A lathe spindle's built-in motor has its rotor on a separate sleeve, so that it can be built and removed as a unit. Please design that sleeve.

Distances run from the shaft's front shoulder, 97 mm across, toward the tail. The shaft is 95.05 mm up to 52 and 94.55 mm from 53 to 173. The next part on it starts at 174.

The rotor stack fills 0 to 156: a core of 110 mm bore and 140 length between two rings, each 8 thick with a 109.95 mm bore. The rear ring has M5 trim screws on a 124 mm circle, which must stay reachable from the tail.

The sleeve passes 115 N m without play, at up to 4,500 rpm, and runs true within 0.01 mm. For bearing service a fitter pumps in oil from the tail end and pushes the rotor off that way, without heat. We build 400 a year.

Removal by oil shapes the bore. It grips the shaft on two seats, 95 and 94.5, each 0.05 tight. The front one starts at 15 and the rear one at 136, so both run off their journals after 37 mm (52 - 15 and 173 - 136), and neither holds on alone.

Between them the bore opens to 96. Oil comes from an M5 port in the tail face through a 3 mm drilling, and pushes on the shaft's step. An O-ring groove at 5 leaves a 2 mm cord 1.58 of room. The ring stays on the larger journal for 47 mm, longer than the seats, but as drawn it can't be trusted to hold the oil. Lifting the seats takes over 10 MPa, and the 95.6 lip ahead of the groove leaves a gap of 0.275 a side ((95.6 - 95.05) / 2), where a bare cord wants less than 0.1. Before the sleeve is made, that lip must come down to 95.2, and the groove must grow from 2.8 to 4.2 wide, toward the tail, to take a PTFE back-up ring between lip and cord.

The outside is 110.05 for the core's shrink fit. A 117 collar stops the stack and stays inside the trim screws, whose inner edges lie on 119. A relief beside it lets the grinding wheel run out.

It is turned from quenched and tempered 42CrMo4 tube, drilled, then ground inside and out.

The part in build123d (millimetres):

```python
"""Rotor sleeve. z = 0 is its front end, on the shaft's front shoulder; stations (_X) count from a point 110 ahead of that."""

from build123d import *

SHRINK = 0.05  # interference of shrink fits, on the diameter
EDGE = 1
PITCH = {4: 0.7, 5: 0.8, 6: 1, 8: 1.25, 10: 1.5, 12: 1.75}
ROTOR_SEATS = (95, 94.5)
ROTOR_STEP_X = 162
GRINDING_RELIEF = (0.3, 2.5)
CORE_X = 118
CORE_L = 140
CORE_END_X = CORE_X + CORE_L
ROTOR_BORE = 110
RING_T = 8
ROTOR_END_X = 276
ROTOR_X = CORE_X - RING_T
SLEEVE_COLLAR_X = CORE_END_X + RING_T
SLEEVE_COLLAR_D = 117
RELEASE_PORT, RELEASE_X, RELEASE_GROOVE, RELEASE_D, RELEASE_THREAD_L = (104, 1, 0), 244, (105, 4), 3, 6.5
OIL_CHAMBER = ((ROTOR_SEATS[0], ROTOR_STEP_X - 5), (ROTOR_SEATS[0] + 1, ROTOR_STEP_X - 4), (ROTOR_SEATS[0] + 1, RELEASE_X))
SLEEVE_MOUTH_D, SLEEVE_SEAT_X = ROTOR_SEATS[0] + 0.6, 125
SLEEVE_SEAL_X = 115
SLEEVE_SEAL_GROOVE = (98.2, 2.8)
DOWN = (Align.CENTER, Align.CENTER, Align.MAX)


def section(zero, *corners):
    """Half section of a round piece, from corners given as (diameter, station)."""
    with BuildSketch(Plane.XZ) as sketch:
        Polygon(*[(d / 2, x - zero) for d, x in corners], align=None)
    return sketch.sketch


def band(inner, outer, z, width):
    """Half section of a groove or ring that is centred on z."""
    return section(-z, (inner, -width / 2), (outer, -width / 2), (outer, width / 2), (inner, width / 2))


def undercut(d, z, way):
    """Half section of the grinding relief in a seat of diameter d, which runs from its shoulder at z that way."""
    depth, width = GRINDING_RELIEF
    return band(d - 2 * depth, d + 2 * depth, z + way * width / 2, width)


def drilled(d, depth):
    """A blind hole below z = 0, with the drill's point."""
    with BuildPart() as hole:
        revolve(section(0, (0, 0), (d, 0), (d, -depth), (0, -depth - 0.3 * d)), Axis.Z)
    return hole.part


def tapped(d, depth, pitch=None):
    """A blind thread below z = 0; the core hole runs three pitches further."""
    pitch = pitch or PITCH[d]
    with BuildPart() as hole:
        add(drilled(round(d - pitch, 1), depth + 3 * pitch))
        Cylinder(d / 2, depth, align=DOWN)
    return hole.part


def rearward(pattern, z):
    """Places on a face that looks toward the tail."""
    circle, count, first = pattern
    return [Rot(0, 0, first + 360 * k / count) * Pos(circle / 2, 0, z) for k in range(count)]


zero, outside = ROTOR_X, ROTOR_BORE + SHRINK
front, rear = ROTOR_SEATS
with BuildPart() as sleeve:
    revolve(section(
        zero, (SLEEVE_MOUTH_D + EDGE, ROTOR_X), (outside - EDGE, ROTOR_X), (outside, ROTOR_X + EDGE), (outside, SLEEVE_COLLAR_X),
        (SLEEVE_COLLAR_D, SLEEVE_COLLAR_X), (SLEEVE_COLLAR_D, ROTOR_END_X - EDGE / 2), (SLEEVE_COLLAR_D - EDGE, ROTOR_END_X),
        (rear + EDGE, ROTOR_END_X), (rear, ROTOR_END_X - EDGE / 2), (rear, RELEASE_X), *OIL_CHAMBER[::-1],
        (front, SLEEVE_SEAT_X), (SLEEVE_MOUTH_D, SLEEVE_SEAT_X - EDGE / 2), (SLEEVE_MOUTH_D, ROTOR_X + EDGE)), Axis.Z)
    revolve(band(front, SLEEVE_SEAL_GROOVE[0], SLEEVE_SEAL_X - zero, SLEEVE_SEAL_GROOVE[1]), Axis.Z, mode=Mode.SUBTRACT)
    revolve(undercut(outside, SLEEVE_COLLAR_X - zero, -1), Axis.Z, mode=Mode.SUBTRACT)
    revolve(band(rear, RELEASE_GROOVE[0], RELEASE_X - zero, RELEASE_GROOVE[1]), Axis.Z, mode=Mode.SUBTRACT)  # oil here pushes the rotor off its step
    with Locations(*rearward(RELEASE_PORT, ROTOR_END_X - zero)):
        add(tapped(5, RELEASE_THREAD_L), mode=Mode.SUBTRACT)
        add(drilled(RELEASE_D, ROTOR_END_X - RELEASE_X), mode=Mode.SUBTRACT)

result = sleeve.part
```
